Design the rotating iron of a brushless generator's exciter. It turns at 1,500 rpm inside a stator of 12 poles, bore 300 mm and 50 mm long, which sends 1.5 mWb through each pole.

Three phases must each hold 54 turns, every turn made of four 1.5 mm wires side by side. They deliver 41 A to a rectifier on the same shaft. Slot wedges have to hold the wires in against rotation.

The shaft's seat is 90.1 mm across for a shrink fit on a 90 mm bore. A key 25 mm wide stands up into the core and needs a keyway 5.4 mm deep. Cooling air is drawn along the shaft and has to get past the core to the main rotor. We make 300 machines a year.

The iron sees 12 x 1,500 / 120 = 150 Hz, so it must be laminated. A hundred sheets of 0.5 mm M400-50A make up 50 mm. That is 30,000 a year, enough for a stamping die that also interlocks them. The bore is ground after stacking, for the shrink fit.

The outside is 298 mm, which leaves a 1 mm air gap. There are 36 slots, one per pole and phase, so each holds one side of a nine-turn coil. They are 9 mm wide, with 18 mm of depth for wire. The mouths narrow to 3 mm, and the tooth tips hold the wedges.

The teeth are 13 mm wide at the root. At peak, one carries about half a pole's flux, 0.75 mWb: 0.00075 / (0.013 x 0.05) = 1.2 T.

Six 40 mm holes on a 165 mm circle pass the air. They leave 23.5 mm of iron under the slots, and the keyway lies midway between two of them.

CAD program (CadQuery, mm):

```python
"""Exciter rotor core."""

import cadquery as cq

EXCITER = (870, 920)
EXCITER_BORE = 300
EXCITER_GAP = 1
EXCITER_SEAT = 90
EXCITER_SLOTS = 36
EXCITER_SLOT_W = 9
EXCITER_SLOT_R = (126, 144)
ARMATURE_MOUTH, ARMATURE_TIP = 3, (1.5, 3)  # semi-closed slots; from the rim to a tip's lip and its shoulder
ARMATURE_VENTS, ARMATURE_VENT_D, ARMATURE_VENT_CIRCLE = 6, 40, 165
KEY_WIDE, KEY_IN_HUB = 25, 5.4  # DIN 6885 A

EXCITER_L = EXCITER[1] - EXCITER[0]
ARMATURE_R = EXCITER_BORE / 2 - EXCITER_GAP
ARMATURE_SLOT = [
    (ARMATURE_R + 1, ARMATURE_MOUTH / 2),
    (ARMATURE_R - ARMATURE_TIP[0], ARMATURE_MOUTH / 2),
    (ARMATURE_R - ARMATURE_TIP[1], EXCITER_SLOT_W / 2),
    (EXCITER_SLOT_R[0], EXCITER_SLOT_W / 2),
]

# Ring with its vents
core = (
    cq.Workplane("XY")
    .circle(ARMATURE_R)
    .circle(EXCITER_SEAT / 2)
    .extrude(EXCITER_L)
    .polarArray(ARMATURE_VENT_CIRCLE / 2, 0, 360, ARMATURE_VENTS)
    .circle(ARMATURE_VENT_D / 2)
    .cutThruAll()
)

# Winding slots
slot = (
    cq.Workplane("XY")
    .polyline(ARMATURE_SLOT + [(r, -half) for r, half in reversed(ARMATURE_SLOT)])
    .close()
    .extrude(EXCITER_L)
)
for k in range(EXCITER_SLOTS):
    core = core.cut(slot.rotate((0, 0, 0), (0, 0, 1), (k + 0.5) * 360 / EXCITER_SLOTS))

# Keyway
keyway = cq.Workplane("XY").box(
    KEY_WIDE, EXCITER_SEAT / 2 + KEY_IN_HUB, EXCITER_L, centered=(True, False, False)
)

result = core.cut(keyway)
```
